At each end of a small robot, low in the bumper, sits a round fitting with an M30 barrel, 26 mm long, and a 33 mm bezel. In front it is an ultrasonic sensor that needs an open view; behind it is a charging socket that people plug into half blind. This piece holds either one and fills the hole in the bumper. Measure from the fitting's axis. The hole is 140.6 mm wide at 37.2 mm below and 80.3 mm wide at 26.2 mm above, measured to sharp corners, which are then rounded to a radius of 14.2 mm below and 17.2 mm above. The bumper's face leans back 8 degrees, and there is 80 mm of depth behind it, but for a 4 mm upright rib 54 mm to each side of the axis, which reaches forward to 22 mm behind the face. A ring nut holds the fitting from the back. Expect 50 N from the plug, and rain. It is white and in plain view. Twenty a year.

Both jobs want the same shape: a funnel keeps the sensor's view open and leads the plug to its socket. One part therefore serves both ends.

The floor lies about 32 mm behind the mouth, which also keeps the fitting out of the way of knocks. It is 36 mm high, just enough for the 33 mm bezel, and has a 30.4 mm hole for the barrel. It is 4 mm thick, so the ring nut clamps on something solid and 50 N from the plug doesn't matter.

From there the walls flare out to the bumper's hole, with 0.2 mm all round for glue. The mouth is cut at the same 8 degrees as the bumper and stands 1.5 mm proud, so the edge looks deliberate. Nothing laps over the joint, which shows as a 0.2 mm line round it.

The sloping walls and unequal corners suit sintering in PA12, which needs no mould for twenty a year. White paint closes the surface.

The part in CadQuery (millimetres):

```python
"""Pod. A white funnel: the range sensor looks through the front one, the charging plug goes into the rear one.
Drawn in its place at the robot's rear: x points out of the bumper from the robot's middle, z up from the ground.
The fitting's axis lies at y = 0, z = 114, and its bezel on the floor at x = 494."""

import math
import cadquery as cq

POD_MOUTH, POD_THROAT = [(70, 77, 14), (40, 140, 17)], [(25, 96, 11), (18, 132, 14)]  # y, z, radius
POD_X, POD_LEAN, POD_FLOOR_X, POD_EYE_Z, POD_EYE_D = 526, math.radians(8), 494, 114, 30


def corners(points):
    """Each corner of a polygon: its place, its radius, and the ways back and on."""
    spots = [cq.Vector(u, v) for u, v, _ in points]
    for k, (_, _, r) in enumerate(points):
        at, following = spots[k], spots[(k + 1) % len(spots)]
        yield at, r, (spots[k - 1] - at).normalized(), (following - at).normalized()


def outline(work, points):
    """A closed wire through corners (u, v, radius)."""
    for k, (at, r, back, on) in enumerate(corners(points)):
        half = back.getAngle(on) / 2
        run = r / math.tan(half)
        start, end = at + back * run, at + on * run
        middle = at + (back + on).normalized() * (r / math.sin(half) - r)
        work = work.lineTo(start.x, start.y) if k else work.moveTo(start.x, start.y)
        work = work.threePointArc((middle.x, middle.y), (end.x, end.y))
    return work.close().val()


def grown(points, by):
    """The convex, anticlockwise polygon with every side moved outward."""
    out = []
    for at, r, back, on in corners(points):
        first, second = cq.Vector(-back.y, back.x), cq.Vector(on.y, -on.x)
        spot = at + (first + second) * (by / (1 + first.dot(second)))
        out.append((spot.x, spot.y, r + by))
    return out


def twin_u(half):
    """A polygon from its half on the side u > 0."""
    return half + [(-u, v, r) for u, v, r in reversed(half)]


def blend(*sections):
    """A ruled loft through (workplane, points) sections."""
    wires = [outline(work, points) for work, points in sections]
    return cq.Workplane(obj=cq.Solid.makeLoft(wires, True))


def across(x):
    return cq.Workplane("YZ").workplane(offset=x)


MOUTH = cq.Plane(
    origin=(POD_X + POD_EYE_Z * math.tan(POD_LEAN), 0, 0),
    xDir=(0, 1, 0),
    normal=(math.cos(POD_LEAN), 0, math.sin(POD_LEAN)),
)

mouth, throat = twin_u(POD_MOUTH), twin_u(POD_THROAT)
lips = [(y, z / math.cos(POD_LEAN), r) for y, z, r in grown(mouth, -2.5)]

pod = blend(
    (across(POD_FLOOR_X - 4), grown(throat, 4)),
    (across(POD_X - 12), mouth),
    (across(POD_X + 12), mouth),
)
pod = pod.cut(cq.Workplane(MOUTH).rect(400, 400).extrude(60))
pod = pod.cut(blend((across(POD_FLOOR_X), throat), (cq.Workplane(MOUTH).workplane(offset=0.1), lips)))
pod = pod.cut(across(POD_FLOOR_X - 5).moveTo(0, POD_EYE_Z).circle((POD_EYE_D + 0.4) / 2).extrude(6))

result = pod
```
